The leg support of a therapy machine lengthens by 100 mm in steps of 25 mm, and this sliding part carries at its front a crosswise 40 mm aluminium bar, to be welded on, whose axis is 470 mm from the arm's root when fully in. It slides in a 20.25 mm bore from 325 to 425 mm; a fixed 6 mm key enters that bore from one side between 329 and 369 mm, down to 6.1 mm from the axis, and a thumb screw with an M6 tip enters from above at 370 mm, down to 3 mm from it. The crosswise bar is pulled down with 300 N, or with 150 N at only one side, 83 mm off the axis; cords also pull the part inward, it must not come out by accident, and 300 are needed a year.

Solid 20 mm bar in 6061-T6 fills the bore and welds to the crosswise bar. It starts at 220 mm, so at full length it still passes through the whole bore.

Fully out, 300 N acts 145 mm beyond the mouth: 43.5 N m. At the screw hole nearest the mouth that gives about 85 MPa, where the metal keeps its full temper. The weld softens the front end for some 30 mm behind the seam, but there the load has at most about 50 mm of lever: 15 N m, or about 19 MPa in the plain bar, which even the softened metal bears easily. That end is hollowed to the bar's 20 mm radius.

A one-sided pull twists the stem with 12.5 N m. A keyway 6.08 mm wide and 4 mm deep takes it, open at the rear so the stem slides in over the key.

On top, a groove 6.8 mm wide and 3 mm deep lets the screw's tip run, and its ends stop the travel at 100 mm. Five 6.5 mm holes, 25 mm apart, go 4 mm deeper. The tip drops into one, so the cords cannot draw the stem in.

The part in build123d (millimetres):

```python
"""Guide stem, drawn fully in.

The origin is on its axis at the arm's root; x points to the front, y up, and the crosswise bar lies along z. The key enters from -z.
"""

from build123d import *

X, Y, Z = Vector(1, 0, 0), Vector(0, 1, 0), Vector(0, 0, 1)
UP = (Align.CENTER, Align.CENTER, Align.MIN)
BAR_D = 40
COPE = 16
GUIDE_KNOB = 370
REEL_AT = 470
STEM_D = 20
STEM_START = 220
GUIDE_OUT = 100
GUIDE_STEP = 25
STEM_KEY, STEM_KEY_AT, STEM_KEY_FLOOR = (6, 40), 349, 6  # DIN 6885 A 6 x 6 x 40: it keeps the stem and its crosswise bar from rolling


def place(at, up=Z, along=None):
    """A location whose z axis is up and whose x axis is along."""
    return Plane(at, x_dir=along, z_dir=up).location


def hole(at, way, d, depth, **finish):
    return dict(at=tuple(at), along=tuple(way), d=d, depth=depth, **finish)


def drill(holes):
    for h in holes:
        with Locations(place(h["at"], h["along"])):
            Cylinder(h.get("ream", h["d"]) / 2, h["depth"], align=UP, mode=Mode.SUBTRACT)
            if "tap" in h:
                Cylinder(h["tap"] / 2, h["tap_depth"], align=UP, mode=Mode.SUBTRACT)
            if "countersink" in h:
                Cone(h["countersink"] / 2, 0, h["countersink"] / 2, align=UP, mode=Mode.SUBTRACT)


def length_of(section, axis, start, end):
    return {"section": section, "axis": axis, "from": start, "to": end}


def saw(bar):
    """Adds a length of stock."""
    s, plane = bar["section"], {"X": Plane.YZ, "Y": Plane.ZX, "Z": Plane.XY}[bar["axis"]]
    with BuildSketch(plane.offset(bar["from"])) as section:
        if s["type"] == "box":
            RectangleRounded(s["w"], s["h"], s["r"])
            RectangleRounded(s["w"] - 2 * s["wall"], s["h"] - 2 * s["wall"], s["r"] - s["wall"], mode=Mode.SUBTRACT)
        elif s["type"] == "rect":
            Rectangle(s["w"], s["h"])
        elif s["type"] == "hex":
            RegularPolygon(s["af"] / 2, 6, major_radius=False)
        else:
            Circle(s["d"] / 2)
            if "wall" in s:
                Circle(s["d"] / 2 - s["wall"], mode=Mode.SUBTRACT)
    extrude(section.sketch, bar["to"] - bar["from"], dir=plane.z_dir)


def cope(x, d=BAR_D):
    """Hollows the stem's end for the bar that crosses it at x."""
    with Locations((x, 0, 0)):
        Cylinder(d / 2, 100, mode=Mode.SUBTRACT)


GUIDE_STEM_BAR = length_of(dict(type="round", d=STEM_D), "X", STEM_START, REEL_AT - COPE - 2)
STEM_GROOVE = (GUIDE_KNOB - GUIDE_OUT + 0.4, GUIDE_KNOB - 0.4, 6.8, 3)  # ends' centres, width, depth
STEM_SEAT = 3  # the knob's tip enters one of five holes down to here, so the cords can't draw the stem in
STEM_HOLES = [hole((GUIDE_KNOB - x, STEM_D / 2, 0), -Y, 6.5, STEM_D / 2 - STEM_SEAT) for x in range(0, GUIDE_OUT + 1, GUIDE_STEP)]
STEM_KEYWAY = (STEM_START - 10, STEM_KEY_AT + STEM_KEY[1] / 2, STEM_KEY[0] + 0.08)  # ends' centres and width; it runs out at the rear, and has less play than the knob's tip


def stem_keyway():
    start, end, width = STEM_KEYWAY
    with BuildSketch() as keyway:
        with Locations(((start + end) / 2, 0)):
            SlotCenterToCenter(end - start, width)
    return keyway.sketch


start, end, width, depth = STEM_GROOVE
with BuildPart() as stem:
    saw(GUIDE_STEM_BAR)
    cope(REEL_AT)
    extrude(Pos(0, 0, -STEM_KEY_FLOOR) * stem_keyway(), STEM_D, dir=-Z, mode=Mode.SUBTRACT)
    with BuildSketch(Plane(((start + end) / 2, STEM_D / 2, 0), x_dir=X, z_dir=Y)):
        SlotCenterToCenter(end - start, width)
    extrude(amount=-depth, mode=Mode.SUBTRACT)
    drill(STEM_HOLES)

result = stem.part
```
